A toy car of about 0.7 kg steers by driving its rear wheels at different speeds, so its front rests on a swivelling roller. This part carries the roller.

Heights are from the floor, distances from the swivel axis.

- The swivel pin is steel, 2.5 mm, with a knurled lower end that reaches down to 4.2. It turns in the body above, in a 2.65 bore from 9.6 to 21.4.
- The body bears on the part through a ring whose face is at 9.6. The ring is 4.1 across there and 5.2 across from 10.1 up. Around it the body's underside is at 12.5.
- The roller is 12 across and 6 wide, on a 2 mm steel pin 10 long, and trails 10 behind the axis.
- Walls stand 16.8 to either side.
- Load: 6 N on the roller, far more if someone leans on the toy.
- It must swivel under a light side force.
- 200,000 a year.

Low friction under the thrust ring matters most, so the fork is moulded in acetal.

It is a block 10 mm wide with a slot for the roller that narrows by its draft from 6.7 at the top to 6.5 at the bottom, which leaves about 0.3 on each side and cheeks about 1.6 thick. The roller's pin is pressed into 1.98 holes, and one slide in the mould pierces both cheeks. The swivel pin is pressed into a 2.47 bore more than 5 mm deep.

The trail puts a moment of 6 N x 10 mm = 60 N mm on that pin, about 39 MPa in 2.5 mm steel. That is fine for normal running but not for a child's weight. So the top is recessed only around the thrust ring, and the cheeks beside it rise to 12.15. Under overload they are meant to bear on the body before the pin bends, but the 0.35 gap is too wide for that. At nine times the 60 N mm, with 54 N or more on the roller, the pin reaches 350 MPa, about the yield of a mild steel. The part tilts about the rear edge of the ring, 2.05 behind the axis. The pin's play in the bore (0.15 in 11.8) and its own bending (0.005 rad) have then lifted the cheeks, 9.2 behind the axis, by only 0.13, and the give of the plastic does not surely add the rest. Before the part is made, the cheeks must rise to 12.3, and the pin must be of steel hardened and tempered to a yield of 900 MPa. The gap is then 0.2, or 0.18 once the load has seated the part, whose recess lies at 9.58, on the ring. That still clears the 0.09 that the play takes up in normal running, and it closes before the pin yields: at 900 MPa the pin bends by 0.014 rad, which with the play lifts the cheeks by 0.19. The underside stays 2.8 off the floor.

The model, in FreeCAD:

```python
"""Caster fork."""

import math
import FreeCAD as App
import Part
from FreeCAD import Vector

STUD_PRESS = 2.47
SPINDLE_PRESS = 1.98
CASTER_TRAIL = 10
ROLLER_D = 12
ROLLER_W = 6
FORK_W = 10
HOLDER_Z, SWIVEL_Z, CASTER_PIN_LENGTH = (12.5, 22), (9.6, 21.4), 17.4  # the pin runs greased in a long bore

X, Z = Vector(1, 0, 0), Vector(0, 0, 1)


def lean(depth, angle):
    return abs(depth) * math.tan(math.radians(angle))


def prism(x, y0, y1, r, root, tip, draft):
    """An extrusion that narrows by its draft from root to tip, from -x to x and y0 to y1, with radius r at its y0 corners."""
    rings = []
    for z, g in ((root, 0), (tip, lean(tip - root, draft))):
        a, b, c = x - g, y0 + g, y1 - g
        s = r - g if r else 0
        rings.append([Vector(a, b + s, z), Vector(a, c, z), Vector(-a, c, z),
                      Vector(-a, b + s, z), Vector(-a + s, b, z), Vector(a - s, b, z)])
    low, high = rings

    faces = []
    for k in (0, 1, 2, 4):
        faces.append(Part.Face(Part.makePolygon([low[k], low[k + 1], high[k + 1], high[k], low[k]])))
    if r:
        for k, cx in ((3, r - x), (5, x - r)):
            faces.append(Part.makeLine(low[k], high[k]).revolve(Vector(cx, y0 + r, 0), Z, 90))

    for ring in rings:
        edges = [Part.makeLine(ring[k], ring[k + 1]) for k in (0, 1, 2)]
        z = ring[0].z
        s = ring[3].y - ring[4].y
        if r:
            edges.append(Part.makeCircle(s, Vector(r - x, y0 + r, z), Z, 180, 270))
        edges.append(Part.makeLine(ring[4], ring[5]))
        if r:
            edges.append(Part.makeCircle(s, Vector(x - r, y0 + r, z), Z, 270, 360))
        faces.append(Part.Face(Part.Wire(edges)))
    return Part.makeSolid(Part.makeShell(faces))


def bore(mouth, end, d):
    """A hole down along z with a lead-in of 0.3 at its mouth."""
    hole = Part.makeCylinder(d / 2, mouth - end, Vector(0, 0, end))
    lead = Part.makeCone(d / 2, d / 2 + 0.3, 0.3, Vector(0, 0, mouth - 0.3))
    return [hole, lead]


FORK_FOOT, FORK_TOP = 2.8, HOLDER_Z[0] - 0.35  # overloaded, the fork tilts until it bears on the body above; the gap must shrink to 0.2 and the pin be hardened, or the pin bends first
CASTER_PIN_Z = SWIVEL_Z[1] + 0.2

end, gap = CASTER_TRAIL + 3.2, ROLLER_W / 2 + 0.35
part = prism(FORK_W / 2, -4.6, end, 3.4, FORK_FOOT, FORK_TOP, 0.6)
part = part.cut(prism(gap, -3.1, 20, 2, FORK_TOP, SWIVEL_Z[0] - 0.02, 0.6))
part = part.cut(prism(gap, CASTER_TRAIL - ROLLER_D / 2 - 0.6, 20, 0, FORK_TOP, FORK_FOOT, 0.6))

bevel = Part.Face(Part.makePolygon([
    Vector(-6, end - 4, FORK_TOP),
    Vector(-6, end + 1, FORK_TOP),
    Vector(-6, end + 1, FORK_TOP - 5),
    Vector(-6, end - 4, FORK_TOP),
])).extrude(X * 12)
part = part.cut(bevel)

for tool in bore(SWIVEL_Z[0] - 0.02, CASTER_PIN_Z - CASTER_PIN_LENGTH, STUD_PRESS):
    part = part.cut(tool)
part = part.cut(Part.makeCylinder(SPINDLE_PRESS / 2, 12, Vector(-6, CASTER_TRAIL, ROLLER_D / 2), X))

result = part.removeSplitter()
Part.show(result)
```
